- One long side of an operating table's tray: it holds the deck's edge and ties the cross members together.
- Datum: top of the deck, head end, table midline.
- The deck is a 4 mm plate reaching 261.5 mm from the midline. It needs support from below and M4 threads at 130, 400, 670 and 1,280 mm, 253 mm out.
- Cross members butt against a face 265 mm out, with M6 screws at 24, 656 and 1,306 mm, 32 and 72 mm below the datum.
- Mouldings stand at both ends, 1,330 mm apart, with their sides 350 mm out. The foot one continues the beam's outside, 18 mm above and 90 mm below the datum; the head one is taller, from 132 mm above to 335 mm below.
- Worst load: a person of 135 kg sitting on the edge between cross members.
- Visible and wiped down. 40 a year.

The same section is wanted over all 1,330 mm, so it is extruded. One die gives rim, deck ledge and screw walls together, and only sawing, drilling, tapping and painting remain.

The foot moulding sets the outside, 85 x 108 mm. A closed box fills it, with walls of 4 mm. The inner wall is 6 mm, because the M6 screws thread straight into it and get one diameter of thread.

A lip 20 mm wide and 6 mm thick carries the deck. Its top lies 4 mm below the datum, so the plate finishes flush, and it takes the M4 threads.

Strength does not govern. A person midway along the 650 mm span gives 1,324 × 650/4 = 215 N m on about 49,500 mm³, or 4 MPa.

Upper outside corners are rounded to 3 and 4 mm for hands and cloths.

CAD program (CadQuery, mm):

```python
"""Plain beam."""

import cadquery as cq

DECK_T = 4
HEAD_X, FOOT_X = -770, 560
TRAY_HALF, WELL_HALF, RIM_Z, SKIRT_Z = 350, 265, 18, -90
LIP = (20, 6)
MEMBERS = ((HEAD_X, 1), (-90, -1), (FOOT_X, -1))
MEMBER_END_Z, MEMBER_END_IN = (-72, -32), 24
DECK_SCREWS = [(x, 253) for x in (-640, -370, -100, 510)]

TRAY_LENGTH = FOOT_X - HEAD_X
LIP_PATH = [
    (WELL_HALF, -DECK_T - LIP[1], 1),
    (WELL_HALF - LIP[0], -DECK_T - LIP[1], 1),
    (WELL_HALF - LIP[0], -DECK_T, 1),
    (WELL_HALF, -DECK_T),
    (WELL_HALF, RIM_Z, 3),
    (TRAY_HALF, RIM_Z, 4),
]
MEMBER_END_X = [x + way * MEMBER_END_IN for x, way in MEMBERS]


def prism(points):
    """A bar along the tray, its section through (y, z) or (y, z, corner radius)."""
    bar = cq.Workplane("YZ").polyline([p[:2] for p in points]).close().extrude(TRAY_LENGTH)
    for y, z, radius in (p for p in points if len(p) > 2):
        corner = cq.selectors.NearestToPointSelector((TRAY_LENGTH / 2, y, z))
        bar = bar.edges(corner).fillet(radius)
    return bar


def tray_beam(outside, hollow):
    """An extruded side of the tray, with the threads for the deck and the cross members."""
    deck_threads = (
        cq.Workplane("XY", origin=(0, 0, -DECK_T))
        .pushPoints([(x - HEAD_X, y) for x, y in DECK_SCREWS])
        .circle(4 / 2)
        .extrude(-LIP[1])
    )
    member_threads = (
        cq.Workplane("XZ", origin=(0, WELL_HALF, 0))
        .pushPoints([(x - HEAD_X, z) for x in MEMBER_END_X for z in MEMBER_END_Z])
        .circle(6 / 2)
        .extrude(-6)
    )
    return prism(LIP_PATH + outside).cut(prism(hollow)).cut(deck_threads).cut(member_threads)


inside = WELL_HALF + 6
result = tray_beam(
    [(TRAY_HALF, SKIRT_Z, 4), (WELL_HALF, SKIRT_Z, 3)],
    [
        (inside, SKIRT_Z + 4, 2),
        (TRAY_HALF - 4, SKIRT_Z + 4, 2),
        (TRAY_HALF - 4, RIM_Z - 4, 2),
        (inside, RIM_Z - 4, 2),
    ],
)
```
